The deck closes a robot's base drum and carries its vertical axis, the datum here with the deck's underside. The drum has a seat 304 mm wide and 24 mm deep, with twelve M6 threads on a 289 mm circle from 15° and a 6 mm dowel at (144.5, 0); from below comes a reducer, 142 mm across, that bears 4 mm above the underside with twelve M5 screws on a 132 mm circle from 15°, and its 115 mm output passes upward. A turret 218 mm across turns 2 mm above the top; outside it, M6 screws at (60.4, ±100) and (113.4, ±50) hold a motor hanger and need 4 mm of adjustment along x from above, a 6 mm zero pin enters at (0, 108), and at radius 92 toward −x lie a 28.4 mm wide stop slider and two buffers, 21 mm wide and 15 mm high, reaching 68° each way and pushing with 15 kN; 60 a year.

One plate has to centre a reducer, hang a motor and take the force of the stop, so I mill it from 6061-T6, 24 mm thick and flush with the drum.

The reducer sits in a recess 142.1 mm wide and 4 mm deep, round a 117 mm bore for its output. The M5 threads go 13 mm into the 20 mm that remain.

The stop's pocket is an arc 29 mm wide and 17 mm deep, with round ends that a cutter leaves anyway. The buffers bear there with at most 15,000 / (21 × 15) = 48 MPa, which the aluminium carries. The floor under it is 7 mm thick.

The hanger's screws lie in slots with 4 mm of travel, sunk 9 mm. The nearest sunk edge is 109.3 mm from the axis and the turret's radius is 109, so a key reaches every screw with the turret in place. The drum's screws are sunk 7 mm from above.

The model, in CadQuery:

```python
"""Deck."""

import math
import cadquery as cq

ZERO_PIN = 6
ZERO_DEPTH = 10
PITCH = {3: 0.5, 4: 0.7, 5: 0.8, 6: 1, 8: 1.25, 10: 1.5, 16: 2}
CORE = {3: 2.5, 4: 3.3, 5: 4.2, 6: 5, 8: 6.8}
CLEAR = {3: 3.4, 4: 4.5, 5: 5.5, 6: 6.6, 8: 9, 10: 11, 16: 18}
SINK = {4: 8, 5: 9.5, 6: 11, 8: 15, 10: 17.5}
LEAD = 0.5  # lead-in chamfer of seats, pilots and shaft ends
DOWEL_PLAY = 0.04  # in the reamed hole of the piece that comes off


def sin(a):
    return math.sin(math.radians(a))


def cos(a):
    return math.cos(math.radians(a))


def ring(d, count, start=0):
    return [(d / 2 * cos(start + 360 * k / count), d / 2 * sin(start + 360 * k / count)) for k in range(count)]


def grid(us, vs):
    return [(u, v) for u in us for v in vs]


def both(size):
    return -size, size


HOLLOW_D = 142
HOLLOW_CIRCLE = 132
HOLLOW_SCREWS = 12
J1_BELT = dict(pitch=5, teeth=72, small=30, large=45)
SLIDE = 4  # length of the slots that tension a belt


def dial(r, angle):
    """(x, y) at an angle from +y, turning toward +x."""
    return r * sin(angle), r * cos(angle)


def pilot_seat(d):
    """A seat too wide for the boring head is milled, and has more play."""
    return d + 0.1 if d > 100 else d


def centres(pitch, teeth, small, large):
    """Distance between the two pulleys of a belt."""
    straight = pitch * (teeth - (small + large) / 2)
    step = pitch * (large - small) / math.pi
    return round((straight + math.sqrt(straight ** 2 - 2 * step ** 2)) / 4, 1)


DECK_D, DECK_T, DECK_BORE, DECK_SEAT, DECK_RECESS = 304, 24, 117, pilot_seat(HOLLOW_D), 4
DECK_RIM, DECK_SCREWS, DECK_DOWEL = DECK_D - 0.3, ring(289, 12, 15), (144.5, 0)
J1_STOP_R = 92
J1_POCKET = 29
J1_POCKET_DEPTH = 17
J1_POCKET_ARC = 59
J1_ZERO_R = 108
J1_EARS = grid([-25], both(100)) + grid([28], both(50))
POST_SINK = (13, 9)


def about(centre, points):
    return [(centre[0] + u, centre[1] + v) for u, v in points]


def arc_groove(plane, r, first, last, width):
    """The outline of a round-ended groove along an arc."""
    middle = (first + last) / 2
    inner, outer = r - width / 2, r + width / 2
    return (
        plane.moveTo(*dial(outer, first))
        .threePointArc(dial(outer, middle), dial(outer, last))
        .tangentArcPoint(dial(inner, last), relative=False)
        .threePointArc(dial(inner, middle), dial(inner, first))
        .tangentArcPoint(dial(outer, first), relative=False)
        .close()
    )


J1_MOTOR = (centres(**J1_BELT), 0)
J1_POSTS = about(J1_MOTOR, J1_EARS)
J1_POCKET_ENDS = [side - 90 for side in both(J1_POCKET_ARC)]

deck = cq.Workplane("XY").circle(DECK_RIM / 2).circle(DECK_BORE / 2).extrude(DECK_T)

# seat of the hollow drive, from below
deck = deck.faces("<Z").workplane(origin=(0, 0, 0)).hole(DECK_SEAT, DECK_RECESS)
deck = deck.faces("<Z").edges(cq.selectors.RadiusNthSelector(0)).chamfer(LEAD)

# pocket, from above
top = deck.faces(">Z").workplane(origin=(0, 0, DECK_T))
deck = arc_groove(top, J1_STOP_R, *J1_POCKET_ENDS, J1_POCKET).cutBlind(-J1_POCKET_DEPTH)

# clearance holes with counterbores for the rim's cap screws
deck = (
    deck.faces(">Z").workplane(origin=(0, 0, DECK_T))
    .pushPoints(DECK_SCREWS)
    .cboreHole(CLEAR[6], SINK[6], 7)
)

# blind threads in the seat, drilled 2.5 pitches deeper
deck = (
    deck.faces("<Z").workplane(offset=-DECK_RECESS, origin=(0, 0, 0))
    .pushPoints(ring(HOLLOW_CIRCLE, HOLLOW_SCREWS, 15))
    .cboreHole(CORE[5], 5, 13, depth=13 + 2.5 * PITCH[5])
)

# slots for the posts of the motor plate
deck = (
    deck.faces(">Z").workplane(origin=(0, 0, DECK_T))
    .pushPoints(J1_POSTS)
    .slot2D(SLIDE + CLEAR[6], CLEAR[6])
    .cutThruAll()
)
deck = (
    deck.faces(">Z").workplane(origin=(0, 0, DECK_T))
    .pushPoints(J1_POSTS)
    .slot2D(SLIDE + POST_SINK[0], POST_SINK[0])
    .cutBlind(-POST_SINK[1])
)

# dowel from below, zero pin from above
deck = (
    deck.faces("<Z").workplane(origin=(0, 0, 0))
    .pushPoints([DECK_DOWEL])
    .hole(6 + DOWEL_PLAY, 8)
)
deck = (
    deck.faces(">Z").workplane(origin=(0, 0, DECK_T))
    .pushPoints([(0, J1_ZERO_R)])
    .hole(ZERO_PIN, ZERO_DEPTH)
)

result = deck
```
